A folding drone arm must click into its open and its folded position and let go at about 0.15 N m, and this spring does that; 400,000 are needed a year. Measured from the arm's pivot axis, the arm's round root has a radius of 7.4 mm, a 45° chamfer of 1.4 mm round its upper edge, and two notches with 60° flanks to the tangent and a 0.5 mm round bottom at 6.8 mm; the body backs the spring at 10.6 mm from the axis, on two seats 19.5 mm apart, in pockets 22.3 mm long overall, 1.3 mm deep and 6.1 mm high. The spring is lowered in from above after the arm, parallel to the pivot, and rests in a notch for most of its life.

The spring sits loaded for years, so I choose acetal, which creeps little and slides well on the arm. A moulded bar with a nose in its middle does the whole job.

The bar is 22 mm long, 6 mm high and 1.1 mm thick. On a 19.5 mm span that gives about 12 N/mm. The nose reaches 4.0 mm from the bar's back, so in the notch it is pressed back only 0.2 mm, and on the rim about 0.8 mm. The strain there is 6 x 1.1 x 0.8/19.5² = 1.4%, which acetal takes for a moment.

At 0.6 mm the bar presses with 7 N. A 60° flank with some friction turns that into about 21 N at a 7 mm radius, or 0.15 N m, still to be tested. The nose has 45° bevels of 0.6 mm at both ends. Alone they fall short of the 0.8 mm on the rim, but with the chamfer on the root's upper edge the nose slides down past the root either way up.

The model, in FreeCAD:

```python
"""Detent leaf. A flat spring whose nose drops into the notches of an arm's root; bevels at the nose's ends lead it down past the root.
The origin is the middle of the bar's back at its lower edge, 10.6 from the pivot's axis; y points to that axis, and z up along it.
PIVOT_Y and LEAF_Y are measured from the drone's middle plane."""

import math
import FreeCAD as App
import Part
from FreeCAD import Vector

PIVOT_Y = 29.5
LEAF = (22, 1.1, 6)
LEAF_Y = 18.9
DETENT_HALF, DETENT_R, DETENT_FLANK, NOTCH_R, PRELOAD = 1.3, 0.5, 60, 6.85, 0.25  # it lets go at about 0.15 N m


def lengthwise(profile, x0, x1):
    """An end view (y, z) drawn through from x0 to x1."""
    points = [Vector(x0, y, z) for y, z in profile]
    face = Part.Face(Part.makePolygon(points + points[:1]))
    return face.extrude(Vector(x1 - x0, 0, 0))


def detent_plan(long):
    """The detent's nose, and the notch that it drops into: its round tip at the origin, pointing to +y."""
    flank = math.radians(DETENT_FLANK)
    apex = DETENT_R * (1 / math.cos(flank) - 1)
    shoulder = apex - DETENT_HALF * math.tan(flank)
    left = Vector(-DETENT_R * math.sin(flank), DETENT_R * (math.cos(flank) - 1), 0)
    right = Vector(-left.x, left.y, 0)
    sides = Part.makePolygon([
        left,
        Vector(-DETENT_HALF, shoulder, 0),
        Vector(-DETENT_HALF, -long, 0),
        Vector(DETENT_HALF, -long, 0),
        Vector(DETENT_HALF, shoulder, 0),
        right,
    ])
    nose = Part.Arc(right, Vector(0, 0, 0), left).toShape()
    return Part.Face(Part.Wire(sides.Edges + [nose]))


tip, high = PIVOT_Y - NOTCH_R + PRELOAD - LEAF_Y, LEAF[2]
leaf = detent_plan(tip).translated(Vector(0, tip, 0)).extrude(Vector(0, 0, high))
leaf = leaf.common(lengthwise([(0, 0), (tip - 0.6, 0), (tip + 0.2, 0.8), (tip + 0.2, high - 0.8), (tip - 0.6, high), (0, high)], -2, 2))
leaf = leaf.fuse(Part.makeBox(*LEAF, Vector(-LEAF[0] / 2, 0, 0))).removeSplitter()

result = leaf
Part.show(result)
```
